A drawer at a round robot's rear carries dust and mop water. Datum: the floor below the robot's centre; y rearward, z up.

- Bay: 173.4 mm wide from y 59.4, widening by 15 mm a side from y 113.5 to 123.5. The robot's radius is 149.5.
- The robot's underside is at z 10 out to radius 119, rising to 19 at the rim. A welded cover closes the drawer at z 56; the rear face shows up to 70.
- Dust enters in front through 66 x 13 mm, from z 25.
- Hold 0.15 litre of dust and 0.12 litre of water, 0.3 kg together, with the level visible.
- A flap hangs behind this inlet on three pegs, at x 0 and ±22, z 43.8. A filter over the dust rests at z 47.5.
- Keep a pump of 16 x 29 mm dry, in the front right corner. Its contact socket, 14 mm wide, sits in the front wall 68 mm right of the middle, z 50 to 56.
- Feed water to a channel plate welded below, 122 mm wide, y 83.5 to 113.5.
- Rollers, 15 across and 15 wide, on 2 x 20 mm pins at (±73, 84.5, 12.5).
- Leave a finger latch 35 mm of width at y 126, 70 at y 148.
- 200,000 yearly.

Three rooms in one moulding cost one tool and two welds. Tinted clear ABS shows the water level, welds ultrasonically and takes knocks.

The outline stays 0.7 mm inside the bay. Front and side walls are 1.8 mm, the rear wall about 3 mm, partitions 1.6 mm. The inside follows the outline, so the water room runs out into the two rear corners behind 1.8 mm side walls. Straight sides would leave these corners solid, up to 5.5 mm thick, with sink marks on the visible face. The cover ends 86 mm from the middle there, and the ridge for its weld reaches 89.5 mm. The cover's designer is asked to widen it by 4 mm a side, along the outline; without that, the water room stays open at both corners. Dust gets the front, 135 x 45 mm in plan, for 0.2 litre. Water gets the arc behind it and around the latch's well, for 0.16 litre. The corner left over takes the pump, and a drain there lets a leak out into the roller's pocket.

Ridges 0.6 mm wide and 0.3 mm high run round dust and water on the top edge. They melt into the widened cover and seal both rooms. Both front corners are rounded by 3.8 mm outside and 2 mm inside, which keeps the wall at 1.8 mm, and the ridge follows the curve. Square inside, they would thin the wall to 1.0 mm, and at the dust's front left corner the ridge would overhang it by up to 0.6 mm.

In the floor a recess up to z 14 takes the channel plate. Water leaves through five 1 mm holes, which also act as a sieve.

The roller pins snap past lips of 0.15 mm. Only the front inlet needs a slide in the mould.

CAD program (build123d, mm):

```python
"""Tank. 0.2 litre of dust in front, 0.16 litre of water behind, and a dry corner for the pump."""

import math
from build123d import *

THIN = 1.8
DRAFT = 0.6
ROUND_DRAFT = 1.2
SHUT_DRAFT = 3
BIG, MID, SMALL = 2.9, 2.6, 2.2  # thread-forming screws
PILOT = {BIG: 2.3, MID: 2.05, SMALL: 1.75}
BOSS = {BIG: 6.4, MID: 5.8, SMALL: 4.8}
PIN = 2
NECK = 0.15  # each lip of a notch that an axle snaps into
BEAD = (0.5, 0.6, 0.3)  # energy director of a tight ultrasonic seam: distance from the room that it seals, width, height
REAR_R = 149.5
UNDER = 10
REAR_FLAT_R = 119
REAR_EDGE_Z = 19
BAY_HALF = 86.7
BAY_Y = 59.4
BAY_CORNER = 113.5
BAY_GAP = 0.7
TANK_TOP = 56
FASCIA_Z = 69.5
DUST_X = (-51, 78)
DUST_REAR = 106.5
DRY_REAR = 103
PARTITION = 1.6
MESH_Z = 47.5
INLET_WINDOW, FLAP_PEGS, FLAP_PEG_Z = (33, 25, 38), (-22, 0, 22), 43.8  # half width, sill, lintel
DRIP_HALF = 61
DRIP_FRONT = 83.5
DRIP_SIDE = 102
DRIP_REAR = 113.5
DRIP_Z = 14
BAND_HALF, BAND_SIDE, BAND_REAR, GRIP_RADII = 64.6, 106, 120, (141, 143.3, 145.6)
TANK_LABEL, TANK_MARK, BAND_SLOT = (4, 56, 72.5, 77.5), (76.5, 66.5), ((17, 116), (37, 113))
RUNNER_AT = (73, 84.5, 12.5)
RUNNER_R = 7.5
RUNNER_POCKET = (16, 17.5)
RUNNER_PIN = 20
LATCH_WELL = [(-17.5, 126), (17.5, 126), (35, 148), (-35, 148)]
NIPPLES = [(-56.5, 89), (-56.5, 98.5)]
INTAKE_AT = (-8, 109.7)
SIEVE = [(INTAKE_AT[0] + 2.5 * k, INTAKE_AT[1]) for k in range(5)]
PORT_D = 3
PUMP_AT = (-73, 84, 31)
PUMP_SCREW = (-61.5, 77)
CONTACT_X = -68


def polar(r, angle, at=(0, 0)):
    return at[0] + r * math.cos(math.radians(angle)), at[1] + r * math.sin(math.radians(angle))


def bearing(a, b):
    return math.degrees(math.atan2(b[1] - a[1], b[0] - a[0]))


def slope(run, angle):
    return run * math.tan(math.radians(angle))


def disc(r, *points):
    with BuildSketch() as s:
        with Locations(*points or [(0, 0)]):
            Circle(r)
    return s.sketch


def rect(x0, x1, y0, y1, r=0):
    with BuildSketch() as s:
        with Locations(((x0 + x1) / 2, (y0 + y1) / 2)):
            RectangleRounded(abs(x1 - x0), abs(y1 - y0), r) if r else Rectangle(abs(x1 - x0), abs(y1 - y0))
    return s.sketch


def oblong(size, at=(0, 0), r=0):
    return rect(at[0] - size[0] / 2, at[0] + size[0] / 2, at[1] - size[1] / 2, at[1] + size[1] / 2, r)


def facing_up(faces):
    return Sketch([face if face.normal_at().Z > 0 else -face for face in faces])


def outline(points, r=0):
    """A polygon. A corner is rounded by its third number, or else by r."""
    with BuildSketch() as s:
        Polygon(*[p[:2] for p in points], align=None)
        for x, y, *own in points:
            if radius := own[0] if own else r:
                fillet(s.vertices().sort_by_distance((x, y))[0], radius)
    return facing_up(s.sketch.faces())


def symmetric(half, r=0):
    return outline([*half, *[(-x, *rest) for x, *rest in reversed(half) if x]], r)


def belt(*circles):
    """The outline that runs anticlockwise round circles (x, y, r); a negative radius is a hollow."""
    spans = list(zip(circles, circles[1:] + circles[:1]))
    normals = [bearing(a, b) - math.degrees(math.acos((a[2] - b[2]) / math.dist(a[:2], b[:2]))) for a, b in spans]
    with BuildSketch() as s:
        with BuildLine():
            for k, (a, b) in enumerate(spans):
                turn = (normals[k] - normals[k - 1]) % 360 - 360 * (a[2] < 0)
                ThreePointArc(*[polar(a[2], normals[k - 1] + turn * part, a) for part in (0, 0.5, 1)])
                Line(polar(a[2], normals[k], a), polar(b[2], normals[k], b))
        make_face()
    return facing_up(s.sketch.faces())


def bar(a, b, width):
    return belt((*a, width / 2), (*b, width / 2))


def grown(sketch, by):
    return facing_up([Face(face.outer_wire().offset_2d(by, kind=Kind.INTERSECTION)) for face in sketch.faces()]) if by else sketch


def both(sketch):
    return facing_up([*sketch.faces(), *sketch.mirror(Plane.YZ).faces()])


def several(sketches):
    return Sketch([face for sketch in sketches for face in sketch.faces()])


def profile(*points):
    """A section through (r, z). A third number is the radius of an arc to the next point; positive turns clockwise."""
    with BuildSketch() as s:
        with BuildLine():
            for a, b in zip(points, points[1:] + points[:1]):
                RadiusArc(a[:2], b[:2], a[2]) if len(a) > 2 else Line(a[:2], b[:2])
        make_face()
    return s.sketch


def drafted(sketch, z0, z1, draft=DRAFT, on=Plane.XY):
    """The sketch at z0, extruded to z1 and narrowing on the way."""
    solids = []
    for face in sketch.faces():
        solid = Solid.extrude(Pos(0, 0, z0) * face, (0, 0, z1 - z0))
        if draft:
            solid = solid.draft([f for f in solid.faces() if abs(f.normal_at().Z) < 0.01], Plane((0, 0, z0), z_dir=(0, 0, z1 - z0)), draft)
        solids.append(on * solid)
    return Part(solids)


def turned(*points, at=(0, 0, 0), start=0, angle=360):
    return Pos(at) * Rot(0, 0, start) * Solid.revolve(Plane.XZ * profile(*points).face(), angle, Axis.Z)


def pair(*solids):
    return [*solids, *[solid.mirror(Plane.YZ) for solid in solids]]


ACROSS = Plane.YZ  # sketches in (y, z), extruded along x
ALONG = Plane((0, 0, 0), (-1, 0, 0), (0, 1, 0))  # sketches in (-x, z), extruded along y


def pad(sketch, z0, z1, draft=DRAFT, on=Plane.XY):
    add(drafted(sketch, z0, z1, draft, on))


def cut(*solids):
    add(list(solids), mode=Mode.SUBTRACT)


def pocket(sketch, z0, z1, draft=DRAFT, on=Plane.XY):
    cut(drafted(sketch, z0, z1, draft, on))


def posts(points, d, root, top, draft=ROUND_DRAFT):
    """Round posts, d across at the top."""
    return drafted(disc(d / 2, *points), top, root, -draft)


def bosses(points, d, root, top):
    add(posts(points, d, root, top))


def holes(points, d, z0, z1):
    pocket(disc(d / 2, *points), z0, z1, 0)


def pilot_holes(points, screw, mouth, floor):
    """For thread-forming screws, with a lead-in."""
    r, lead, taper = PILOT[screw] / 2 + 0.03, math.copysign(0.3, floor - mouth), slope(abs(floor - mouth), 0.8)
    return Part([turned((0, mouth), (r + 0.3, mouth), (r, mouth + lead), (r - taper, floor), (0, floor), at=(x, y, 0)) for x, y in points])


def axle_notch(d, y, z, mouth, x0, x1):
    """Open below, with lips that the axle snaps past, and blind at both ends."""
    neck, low = d / 2 - NECK, z - 0.4 * d
    return drafted(disc(d / 2 + 0.02, (y, z)) + Pos(y, 0) * symmetric([(neck + slope(low - mouth, 6), mouth), (neck, low), (neck, z)]), x0, x1, 0, ACROSS)


def pilots(points, screw, mouth, floor):
    cut(pilot_holes(points, screw, mouth, floor))


def weld_bead(z, *rooms):
    """An energy director round each room, which melts into the other piece. A room is a function that gives its outline, grown by so much."""
    away, wide, high = BEAD
    bands = [room(away + wide) - room(away) for room in rooms]
    pad(sum(bands[1:], bands[0]), z, z + high, 40)


ROOT = UNDER - 1  # ribs and bosses start inside the floor, before the underside is shaped


def bay():
    return symmetric([(BAY_HALF, BAY_Y, 4.5), (BAY_HALF, BAY_CORNER), (BAY_HALF + 15, BAY_CORNER + 10), (BAY_HALF + 15, 170)])


def rear_chamfer(up=0):
    rise = (REAR_EDGE_Z - UNDER) / (REAR_R - REAR_FLAT_R)
    return turned((0, 0), (0, UNDER + up), (REAR_FLAT_R, UNDER + up), (160, UNDER + up + rise * (160 - REAR_FLAT_R)), (160, 0), angle=180)


MODULE_Y = BAY_Y + BAY_GAP
MODULE_HALF = BAY_HALF - BAY_GAP
DUST = (*DUST_X, MODULE_Y + THIN, DUST_REAR)  # the filter's seat; under it the chamber runs on to the side wall
TANK_IN_R = REAR_R - 3.3
HUMP_Z = RUNNER_AT[2] + RUNNER_R + 1 + THIN
PUMP_SEAT = PUMP_AT[2] - 1


def module_outline():
    return grown(bay(), -BAY_GAP) & disc(REAR_R - 0.2)


def bowed(half, front, side, rear, r=3):
    """A panel with a straight front and an arched rear edge."""
    radius = (half ** 2 + (rear - side) ** 2) / (2 * (rear - side))
    shape = rect(-half, half, front, rear + 1) & disc(radius, (0, rear - radius))
    return Sketch([shape.face().fillet_2d(r, shape.vertices())])


def drip_outline(by=0):
    return bowed(DRIP_HALF + by, DRIP_FRONT - by, DRIP_SIDE + by, DRIP_REAR + by, 3 + by)


def latch_well(by=0):
    return grown(outline(LATCH_WELL), by) & disc(REAR_R - 2.2 + by / 3)


def tank_windows():
    """The dust inlet and the holes for the flap's pegs."""
    half, sill, lintel = INLET_WINDOW
    shapes = rect(-half, half, sill, lintel, 1.5) + disc(1.3, *[(x, FLAP_PEG_Z) for x in FLAP_PEGS])
    return drafted(shapes, MODULE_Y - 1, MODULE_Y + 2.6, 0, ALONG)


def tank_cuts():
    """The well for the latch, the notch for the pump's contacts, and a drain from the dry corner into the roller's pocket."""
    drain = oblong((4, 5), (-RUNNER_AT[0], RUNNER_AT[1] - RUNNER_POCKET[1] / 2 - 0.6))
    return [drafted(latch_well(), TANK_TOP, ROOT, 0.55), drafted(oblong((14.2, 6), (CONTACT_X, MODULE_Y + 1)), TANK_TOP - 6, TANK_TOP + 1, -SHUT_DRAFT), drafted(drain, ROOT, DRIP_Z, SHUT_DRAFT)]


def tank_inside(by=0):
    """Follows the outline, so that no corner is left solid or thin."""
    return grown(bay(), by - BAY_GAP - THIN) & disc(TANK_IN_R + by)


def dust_room(by=0):
    return tank_inside(by) & rect(DUST_X[0] - by, 100, 0, DUST_REAR + by)


def water_room(by=0):
    wall = PARTITION - by
    return tank_inside(by) - rect(DUST_X[0] - wall, 100, 0, DUST_REAR + wall) - rect(-100, 0, 0, DRY_REAR + wall) - grown(outline(LATCH_WELL), wall)


x, y, z = RUNNER_AT
pockets = both(oblong(RUNNER_POCKET, (x, y), 2))
with BuildPart() as tank:
    pad(module_outline(), TANK_TOP, 5)
    pad(module_outline() - disc(REAR_R - 1.6), TANK_TOP, FASCIA_Z)
    cut(drafted(tank_inside(), TANK_TOP, UNDER) - rear_chamfer(THIN))
    # Partitions, humps and seats
    walls = rect(DUST_X[0] - PARTITION, MODULE_HALF - 1.3, MODULE_Y + 1.3, DUST_REAR + PARTITION) - rect(DUST_X[0], MODULE_HALF, MODULE_Y, DUST_REAR)
    pad(walls + rect(1.3 - MODULE_HALF, DUST_X[0] - 0.6, DRY_REAR, DRY_REAR + PARTITION), TANK_TOP, ROOT, -0.55)
    pad(latch_well(PARTITION), TANK_TOP, ROOT, -0.55)
    pad(drip_outline(THIN), ROOT, DRIP_Z + THIN)
    pad(both(rect(x - 9.8, MODULE_HALF - 1, y - 10.5, y + 10.5)), ROOT, HUMP_Z)
    pad(both(rect(DRIP_HALF, x - 8, y - 2.7, y + 2.7)), ROOT, DRIP_Z + THIN)
    pad(several(oblong((1, 3.5), (at, row)) for at in (DUST_X[0] + 7, DUST_X[1] - 7) for row in (DUST[2] + 1.25, DUST_REAR - 1.25)), MESH_Z, ROOT, -0.55)
    weld_bead(TANK_TOP, water_room, dust_room)
    bosses([PUMP_SCREW], BOSS[SMALL], ROOT, PUMP_SEAT)
    bosses(NIPPLES, PORT_D, DRIP_Z, DRIP_Z + 9)
    # Underside: chamfer, grip ribs, the band round the drip plate, and the roller pockets
    cut(rear_chamfer())
    rise = lambda r: UNDER + (r - REAR_FLAT_R) * (REAR_EDGE_Z - UNDER) / (REAR_R - REAR_FLAT_R)
    add(pair(*[turned((r - 0.9, rise(r) + 0.3), (r - 0.5, rise(r) - 0.7), (r + 0.5, rise(r) - 0.5), (r + 0.9, rise(r) + 0.8), start=54.5, angle=21.5) for r in GRIP_RADII]))
    pad(bowed(BAND_HALF, DRIP_FRONT + 1.5, BAND_SIDE, BAND_REAR, 1) - rect(1 - DRIP_HALF, DRIP_HALF - 1, 0, DRIP_SIDE - 4), UNDER + 1.6, UNDER - 1.2, 0)
    pocket(drip_outline(), UNDER - 2, DRIP_Z)
    pocket(pockets, ROOT - 1, HUMP_Z - THIN)
    pocket(both(bar((50, 81), (54, 81), 3)) + disc(2.2, (0, 80)) + disc(1.8, TANK_MARK), UNDER, UNDER + 0.4, 0)
    pocket(rect(*TANK_LABEL, 1), UNDER, UNDER + 0.2, 0)
    pocket(both(bar(*BAND_SLOT, 2)), UNDER - 1.2, UNDER - 0.6, 0)
    cut(*tank_cuts(), *pair(axle_notch(PIN, y, z, ROOT - 1, x - RUNNER_PIN / 2 - 0.2, x + RUNNER_PIN / 2 + 0.2)), tank_windows())
    holes(NIPPLES, 1.3, DRIP_Z, DRIP_Z + 9)
    holes(SIEVE, 1, DRIP_Z, DRIP_Z + THIN)  # finer than any bore behind them
    pilots([PUMP_SCREW], SMALL, PUMP_SEAT, PUMP_SEAT - 9)

result = tank.part
```
